- One of a pair that carries a curved screen above a simulator's steering mount. The screen weighs 10.5 kg and is shaken with the cockpit.
- Datum: the rearmost of three M6 screws in the mount's right cheek. The others are 100 and 201 mm ahead, at the same height. The cheek's outer face is 103 mm right of the machine's centre plane, and its top edge is 11 mm above the screws.
- Screen: VESA 100, M4. Its mounting face looks forward, 69 mm ahead of the datum. This piece takes the right-hand pair of holes, 50 mm from the centre plane and 193 and 293 mm above the datum.
- The screen's lower edge is 60 mm above the datum, and its casing there reaches 29 mm ahead of it.
- Load: half the screen's weight, in any direction.
- In sight of spectators. 60 a year.

The screen's holes lie 53 mm further in than the cheek, so the piece has to step inward on its way up. I do that in one sheet of 3.04 mm DC01, laser-cut and folded: a flat on the cheek, a sloping jog of 34 mm, an upright, and a foot turned in behind the screen. After the jog the foot needs to be only 32 mm wide.

The lower flat takes all three M6 screws, so it can't rock fore and aft. The jog starts 9 mm above the cheek's edge.

Sideways shaking is the worst case, as it bends the sheet flat. Half the screen at 1 g is 52 N, which gives under 40 MPa even if this bracket stood alone. So the upright starts 200 mm wide and tapers as the moment falls. Its rear edge is cut forward to clear the screen's lower casing. The foot has two 4.5 mm holes, 100 mm apart.

CAD program (FreeCAD, mm):

```python
"""Right screen bracket."""

import math
import FreeCAD as App
import Part
from FreeCAD import Vector

SHEET = 3.04
CHEEK_X = 103
CHEEK_SCREW_Y = (231, 331, 432)
CHEEK_SCREW_Z = 937
SCREEN_Z = 1180
MAST_X, MAST_JOG, VESA, VESA_Y = 72, (957, 975), 100, 300
UP, RIGHT = Vector(0, 0, 1), Vector(1, 0, 0)


def outline(*corners):
    """A plate from corners (x, y) or (x, y, radius)."""
    points = [Vector(c[0], c[1], 0) for c in corners]
    radii = [c[2] if len(c) > 2 else 0 for c in corners]
    rounded = []
    for k, (p, r) in enumerate(zip(points, radii)):
        if not r:
            rounded.append((p, None, p))
            continue
        a = (points[k - 1] - p).normalize()
        b = (points[(k + 1) % len(points)] - p).normalize()
        half = a.getAngle(b) / 2
        reach = r / math.tan(half)
        middle = p + (a + b).normalize() * (r * (1 / math.sin(half) - 1))
        rounded.append((p + a * reach, middle, p + b * reach))
    edges = []
    for k, (start, middle, end) in enumerate(rounded):
        if middle is not None:
            edges.append(Part.Arc(start, middle, end).toShape())
        following = rounded[(k + 1) % len(rounded)][0]
        if (following - end).Length > 1e-6:
            edges.append(Part.LineSegment(end, following).toShape())
    return Part.Face(Part.Wire(edges)).extrude(UP * SHEET)


def disc(x, y, diameter):
    return Part.makeCylinder(diameter / 2, SHEET, Vector(x, y, 0))


class Sheet:
    """A folded sheet: a base plate on z = 0, and flanges. Outlines run to the sharp corners of the underside."""

    def __init__(self, thickness, plate):
        self.t = self.r = thickness
        self.plates, self.folded, self.knees = [plate], [App.Placement()], []

    def hinge(self, a, b):
        turn = math.degrees(math.atan2(b[1] - a[1], b[0] - a[0]))
        return App.Placement(Vector(a[0], a[1], 0), App.Rotation(UP, turn))

    def flange(self, a, b, angle, plate, on=0, past=5):
        """Adds a flange to the left of the edge a to b. Its plate has x along that edge and y away from it; a positive angle folds up."""
        t, r, edge, length = self.t, self.r, self.hinge(a, b), math.dist(a, b)
        back = (r + t * (angle > 0)) * math.tan(math.radians(abs(angle)) / 2)
        trim = Part.makeBox(length + 2 * past, back + 1, t, Vector(-past, -back, 0))
        self.plates[on] = self.plates[on].cut(trim.transformed(edge.toMatrix()))
        plate = plate.cut(Part.makeBox(3 * length, 50 + back, t, Vector(-length, -50, 0)))

        # the bend is as wide as the flange where it starts
        span = [v.X for v in plate.Vertexes if abs(v.Y - back) < 1e-4]
        x0, x1 = min(span), max(span)
        section = Part.Face(Part.makePolygon([
            Vector(x0, -back, 0), Vector(x1, -back, 0), Vector(x1, -back, t), Vector(x0, -back, t), Vector(x0, -back, 0)]))
        centre = Vector(0, -back, r + t if angle > 0 else -r)
        knee = section.revolve(centre, RIGHT * math.copysign(1, angle), abs(angle))
        self.knees.append(knee.transformed((self.folded[on] * edge).toMatrix()))

        self.plates.append(plate)
        self.folded.append(self.folded[on] * edge * App.Placement(Vector(0, 0, 0), App.Rotation(RIGHT, angle)))
        return len(self.plates) - 1

    def fold(self):
        solids = [plate.transformed(at.toMatrix()) for at, plate in zip(self.folded, self.plates)] + self.knees
        return solids[0].multiFuse(solids[1:]).removeSplitter()


def mast_sheet():
    """The right screen bracket, lying on the cheek: x forward, y up, z outward from the cheek's outer face. The datum, the rearmost M6 screw, is at x = 231, y = 937."""
    low, high = MAST_JOG
    rear, front, inward = 205, 468, CHEEK_X - MAST_X + SHEET
    jog, angle = math.hypot(inward, high - low), math.degrees(math.atan2(inward, high - low))
    base = outline((rear - 6, CHEEK_SCREW_Z - 9, 4), (front + 6, CHEEK_SCREW_Z - 9, 4), (front, low), (rear, low))
    sheet = Sheet(SHEET, base.cut([disc(y, CHEEK_SCREW_Z, 6.6) for y in CHEEK_SCREW_Y]))
    step = sheet.flange((rear, low), (front, low), -angle,
                        outline((0, 0), (front - rear, 0), (452 - rear, jog), (252 - rear, jog)))
    bottom, top, back = SCREEN_Z - VESA / 2 - 20 - high, SCREEN_Z + VESA / 2 + 20 - high, VESA_Y - 252
    upright = sheet.flange((252 - rear, jog), (452 - rear, jog), angle, outline(
        (0, 0), (200, 0), (196, 40, 20), (back + 36, top, 10), (back + SHEET, top),
        (back + SHEET, bottom - 10), (back + SHEET + 6, bottom - 16),
        (back + SHEET + 6, 60, 30), (24, 20, 10)), on=step)
    foot = outline((0, 0), (top - bottom, 0), (top - bottom, 32, 6), (0, 32, 6))
    foot = foot.cut([disc(20 + k * VESA, MAST_X - SHEET - VESA / 2, 4.5) for k in (0, 1)])  # VESA 100
    sheet.flange((back + SHEET, bottom), (back + SHEET, top), -90, foot, on=upright, past=10)
    return sheet


sheet = mast_sheet()

result = sheet.fold()
Part.show(result)
```
